A robot's head nods on a fork that turns with its neck. Design the fork. Datum: the neck's axis and the top face of the neck cap on which the fork lies.

- Neck: four M4 screws on radius 17.5 at 45°, two 3 mm dowels at x ±17.5, two M3 threads in the cap at x ±32, 20 ahead. Cables rise through a 25 mm bore.
- Nodding axis: 80 ahead, 20 below the datum face. Two flanged bearings, 10 x 19 x 5, flange 21 x 1.
- Head frame: side plates with inner faces at x ±90.
- Servo inside the right-hand leg, on the axis: M3 screws 12 to each side, 16 and 34 below the axis.
- A 6 mm stop pin on each side, 26 below the axis.
- Head 3.4 kg; a visitor may pull the face, 168 ahead, down with 70 N.
- 500 a year.

The fork reaches forward from the neck and down to an axis below its own base. A bent strip does that in one piece. Milling it from solid would turn most of a large block into chips. I laser cut 5 mm aluminium 5052-H32, which bends well, with an inside radius of 7 mm.

The legs are 40 mm wide, with outer faces at x ±83. That leaves 7 mm to the head frame for the bearing flange and pivot. They end 45 mm below the axis, which gives the lowest servo screws 11 mm of edge. Bearing and stop-pin seats are reamed after bending, so the bend's error does not spoil their line.

A tongue runs back over the neck. Ahead of the M4 screws its weakest section is at the two M3 screws: 92 mm wide less two holes. There the load gives 70 x 148 + 33 x 60 = 12,300 N mm, and 12,300 / 357 mm³ = 35 MPa, far below yield. A 22 mm hole passes the cables.

The model, in build123d:

```python
"""Yoke, drawn in the robot's frame: the neck's axis is at x 0, y 30, the neck cap's top face at z 1446; ahead is -y, the right-hand leg at +x."""

import math
from build123d import *

Z = Vector(0, 0, 1)
SIDES = (-1, 1)
CLEAR = {2.5: 2.9, 3: 3.4, 3.5: 3.9, 4: 4.5, 5: 5.5, 6: 6.6, 8: 9}
NECK_Y = 30
TILT_Y = -50
TILT_Z = 1426
PAN_BORE = 25
SHAFT_TOP = 1443
YOKE_SCREW_R = 17.5
YOKE_PIN = (3, 16)
NECK_CAP_SCREWS = [(-32, -20), (32, -20)]
STOP_SEAT = 5.98
TILT_STOP_R = 26
SERVO_HOLES = [(s * 12, y) for s in SIDES for y in (16, 34)]
YOKE_Z = SHAFT_TOP + 3
YOKE_T = 5
YOKE_X = 83
TILT_BEARING = (10, 19, 5)


def sin(degrees):
    return math.sin(math.radians(degrees))


def cos(degrees):
    return math.cos(math.radians(degrees))


def tan(degrees):
    return math.tan(math.radians(degrees))


def facing(y):
    """A sketch plane at y, seen from the front: x to the right, z up."""
    return Plane.XZ.offset(-y)


def peg(at, way, d, length, draft=0):
    """A round peg, d across at its start, that widens by the draft."""
    plane = Plane(at, z_dir=way)
    return Solid.make_cone(d / 2, d / 2 + length * tan(draft), length, plane) if draft else Solid.make_cylinder(d / 2, length, plane)


def prism(plane, points, length, r=0, both_ways=False):
    """A polygon with rounded corners, drawn out along the plane's normal."""
    with BuildPart() as part:
        with BuildSketch(plane) as outline:
            Polygon(*points, align=None)
            if r:
                fillet(outline.vertices(), r)
        extrude(amount=length, dir=plane.z_dir, both=both_ways)
    return part.part


def folded(plane, points, t, length, r=None):
    """A sheet of thickness t, folded square along the centre line through the points; r is the inside radius."""
    line, r = [Vector(p) for p in points], r or t
    left = [Z.cross((b - a).normalized()) * t / 2 for a, b in zip(line, line[1:])]
    shifts = [left[0], *(a + b for a, b in zip(left, left[1:])), left[-1]]
    with BuildPart() as sheet:
        with BuildSketch(plane) as section:
            Polygon(*(p + s for p, s in zip(line, shifts)), *(p - s for p, s in zip(line[::-1], shifts[::-1])), align=None)
            for p, s, a, b in zip(line[1:], shifts[1:], left, left[1:]):
                inward = s if a.cross(b).Z > 0 else -s
                fillet(section.vertices().sort_by_distance(p + inward)[0], r)
                fillet(section.vertices().sort_by_distance(p - inward)[0], r + t)
        extrude(amount=length, dir=plane.z_dir)
    return sheet.part


def pierce(plane, points, d, depth=12):
    """Holes through a sheet that lies at the plane."""
    return [peg(plane.from_local_coords((*p, -depth / 2)), plane.z_dir, d, depth) for p in points]


CUT = Mode.SUBTRACT


def level(z):
    return Plane.XY.offset(z)


def circle_of(r, count, start=45):
    return [(r * cos(start + k * 360 / count), r * sin(start + k * 360 / count)) for k in range(count)]


YOKE_SCREWS = circle_of(YOKE_SCREW_R, 4)
YOKE_PINS = circle_of(YOKE_SCREW_R, 2, 0)


def on_neck(points):
    return [(x, y + NECK_Y) for x, y in points]


TILT_SERVO_SCREWS = [(TILT_Y + x, TILT_Z - y) for x, y in SERVO_HOLES]
TILT_STOP = (TILT_Y, TILT_Z - TILT_STOP_R)

x, z, front, back = YOKE_X - YOKE_T / 2, YOKE_Z + YOKE_T / 2, TILT_Y - 20, TILT_Y + 20
with BuildPart() as yoke:
    add(folded(facing(back), [(-x, TILT_Z - 45), (-x, z), (x, z), (x, TILT_Z - 45)], YOKE_T, back - front, 7))
    add(prism(level(YOKE_Z), [(-62, back - 12), (62, back - 12), (62, back + 4), (26, NECK_Y + 26), (-26, NECK_Y + 26), (-62, back + 4)], YOKE_T, 6))
    add(pierce(level(z), [(0, NECK_Y)], PAN_BORE - 3) + pierce(level(z), on_neck(YOKE_SCREWS), CLEAR[4]), mode=CUT)
    add(pierce(level(z), on_neck(YOKE_PINS), YOKE_PIN[0] + 0.1) + pierce(level(z), on_neck(NECK_CAP_SCREWS), CLEAR[3]), mode=CUT)
    add(pierce(Plane.YZ, [(TILT_Y, TILT_Z)], TILT_BEARING[1] - 0.01, 2 * YOKE_X) + pierce(Plane.YZ.offset(x), TILT_SERVO_SCREWS, CLEAR[3]), mode=CUT)
    add(pierce(Plane.YZ, [TILT_STOP], STOP_SEAT, 2 * YOKE_X), mode=CUT)

result = yoke.part
```
